Two skirt panels of a rail cart meet edge to edge with a 1 mm gap. Behind the joint stands a post that holds both.

Requirements, from the seam and from the underside of the edge beam above:
- Welded at its top only, under a flange that offers 42 mm of depth behind the panels.
- Each panel has two M6 screws, 16 mm from the seam, at 23 and 241 mm down. Screws are 12 long, panels 3 thick with 7 mm holes.
- The panels end 266 mm down, and nothing may show below them.
- A kick of 500 N at the lower screws must not bend it for good.
- The frame can be 2 mm out of place after welding.

Needed: 300 a year.

Two columns of screws 32 mm apart want one wide face, and a kick at the bottom wants depth behind it. A 60 x 30 x 6 channel has both, with its back to the panels. The screws stand 8 mm inside the legs, and the 30 mm depth fits under the flange.

It is 264 long, so it ends 2 mm above the panels' lower edge.

The kick acts 241 mm below the weld and gives 120 N m. The channel's modulus that way is 2.5 cm3, so the stress is 48 MPa, a fifth of what S235 yields at.

The channel is sawn to length. The four M6 holes are made only after welding, spotted through the panels themselves, because 7 mm holes cannot take up a 2 mm error.

The part in CadQuery (millimetres):

```python
"""Seam post. x runs from the seam, y back from the panels, and z up from the middle of its length, 132 below the edge beam.
HEIGHT, UNDER, EDGE_Z, POST_Z and SCREW_ROWS are heights above the floor."""

import cadquery as cq

DECK_T = 8
HEIGHT = 420
UNDER = HEIGHT - DECK_T
EDGE_H = 86
EDGE_Z = UNDER - EDGE_H
SEAM_POST = (60, 30, 6)
POST_L = 264
SEAM_HOLE = 16
POST_Z, SCREW_ROWS = EDGE_Z - POST_L / 2, (85, 303)
BOTH = (1, -1)


def channel_bar(back, legs, wall, length):
    """A rolled channel."""
    return (
        cq.Workplane("XY")
        .polyline([
            (-back / 2, 0), (back / 2, 0), (back / 2, legs), (back / 2 - wall, legs),
            (back / 2 - wall, wall), (wall - back / 2, wall), (wall - back / 2, legs), (-back / 2, legs),
        ])
        .close()
        .extrude(length / 2, both=True)
    )


POST_ROWS = [z - POST_Z for z in SCREW_ROWS]

screw_holes = (
    cq.Workplane("XZ")
    .pushPoints([(side * SEAM_HOLE, z) for side in BOTH for z in POST_ROWS])
    .circle(6 / 2)  # M6
    .extrude(-SEAM_POST[2])
)

result = channel_bar(*SEAM_POST, POST_L).cut(screw_holes)
```
